This shaft brings power into the tail gearbox of an unmanned helicopter. Positions are in mm along it from the point where it would cross the rotor's shaft.

1. The rotor's shaft is 12 mm thick and passes through 0. Nothing may touch it.
2. The driving bevel gear has a 12 mm bore and a hub 30 mm across, which ends at 25.5. The hub may be drilled. A 0.5 mm shim follows.
3. Two ball bearings, 12 × 28 × 8, stand at 26 to 34 and 78 to 86. The shaft must be held endwise by them.
4. The drive tube's coupling has a 12 mm bore from 94 to 124, which may be grooved. It is slid on last.
5. 3,320 rpm, with up to 22.5 N m at full tail pitch.
6. 40 a year.

Gear, bearings and coupling all have 12 mm bores, so the shaft stays 12 mm from end to end. It is turned from 42CrMo4 as delivered, against a centre. It runs from 12 to 122 mm, which leaves 6 mm to the rotor's shaft.

A 3 mm cross hole at 22 mm pins the gear through its hub. The gear bears on the first bearing through the shim. A groove at 86 mm takes a circlip behind the second bearing, so the shaft is held both ways without a shoulder.

The coupling has to slide on last, so it gets a key: 4 mm wide and 20 mm long, in a seat 2.5 mm deep, centred at 109 mm.

The cross hole is the weakest section. It leaves a torsion modulus of about 267 mm³, so 22.5 N m gives 84 MPa before the notch effect. Hardening is not needed for that.

The model, in CadQuery:

```python
"""Tail input shaft."""

import cadquery as cq

STUB_D = 12
KEY_W = 4
KEY_L = 20


def keyseat(z):
    """For a 4 x 4 key in a 12 mm shaft."""
    return (
        cq.Workplane("YZ", origin=(STUB_D / 2 - 2.5, 0, z))
        .slot2D(KEY_L, KEY_W, 90)
        .extrude(KEY_W)
    )


TAIL_GEAR_PIN = (22, 28.5)
PLUG_END = 86
TAIL_INPUT_END = 122
TAIL_INPUT_SECTION = [(0, 12), (6, 12), (6, PLUG_END), (5.75, PLUG_END), (5.75, PLUG_END + 1.1), (6, PLUG_END + 1.1), (6, TAIL_INPUT_END), (0, TAIL_INPUT_END)]
TAIL_KEY_Z = TAIL_INPUT_END - 13


def make_tail_input_shaft():
    pin_hole = (
        cq.Workplane("XZ", origin=(0, 0, TAIL_GEAR_PIN[0]))
        .circle(3 / 2)
        .extrude(STUB_D, both=True)
    )
    return (
        cq.Workplane("XZ")
        .polyline(TAIL_INPUT_SECTION)
        .close()
        .revolve(360, (0, 0), (0, 1))
        .faces("<Z or >Z")
        .edges()
        .chamfer(0.5)
        .cut(keyseat(TAIL_KEY_Z))
        .cut(pin_hole)
    )


result = make_tail_input_shaft()
```
